On a 12 V power board, 45 A has to get from the transformer's centre tap to the output switches, past an area crowded with parts. A second place on the same board, on the return, needs help to cool its rectifiers. One design should do both jobs: two per module, 100,000 a year.

The board is 1.6 thick. Each place has two plated slots, 5 x 1.9 with round ends, in line and 13 apart centre to centre. The part is wave soldered along with everything else. Cooling air flows along the line of the slots. There is 28 mm of height above the board, and the neighbours leave about 20 mm of length. Ambient is up to 55 °C. Keep the loss well under 1 W.

An upright plate of copper does both jobs: it conducts, and it stands edge-on to the air as a fin. It is blanked in one stroke from 1.5 mm sheet, with no bends, then tumbled and tinned so that it solders well.

Two legs, 4 wide, enter the slots and come through the board by 1.2 for the solder. Between them the plate's lower edge rests on the board and sets the height.

The legs are the narrowest section, at 6 mm². Each is 2.8 long, so the two have 2 × 0.018 × 2.8/6 = 17 µΩ and lose 0.03 W at 45 A. The body, 24 high, carries only about 1.3 A/mm².

That height is there for cooling: 17 x 24 on two faces gives about 800 mm². It stays 4 below the limit. Rounded corners help the legs find their slots.

CAD program (OpenSCAD, mm):

```openscad
// Busbar. One takes 12 V from the transformer's centre tap to the ORing switches; the other, on the return, is a cooling fin for the rectifiers.

$fn = 96;

BOARD_T = 1.6;
BUS_T = 1.5;
BUS_HEIGHT = 24;
BUS_LEG = 4;
BUS_LEGS = [-6.5, 6.5];
BUS_FILLET = 0.8;

bottom = -BOARD_T - 1.2;

module bar() {
    rotate([90, 0, 90])
        linear_extrude(height = BUS_T, center = true)
            offset(r = BUS_FILLET) offset(delta = -BUS_FILLET)
                polygon([
                    [BUS_LEGS[0] - BUS_LEG / 2, bottom],
                    [BUS_LEGS[0] + BUS_LEG / 2, bottom],
                    [BUS_LEGS[0] + BUS_LEG / 2, 0],
                    [BUS_LEGS[1] - BUS_LEG / 2, 0],
                    [BUS_LEGS[1] - BUS_LEG / 2, bottom],
                    [BUS_LEGS[1] + BUS_LEG / 2, bottom],
                    [BUS_LEGS[1] + BUS_LEG / 2, BUS_HEIGHT],
                    [BUS_LEGS[0] - BUS_LEG / 2, BUS_HEIGHT],
                ]);
}

bar();
```
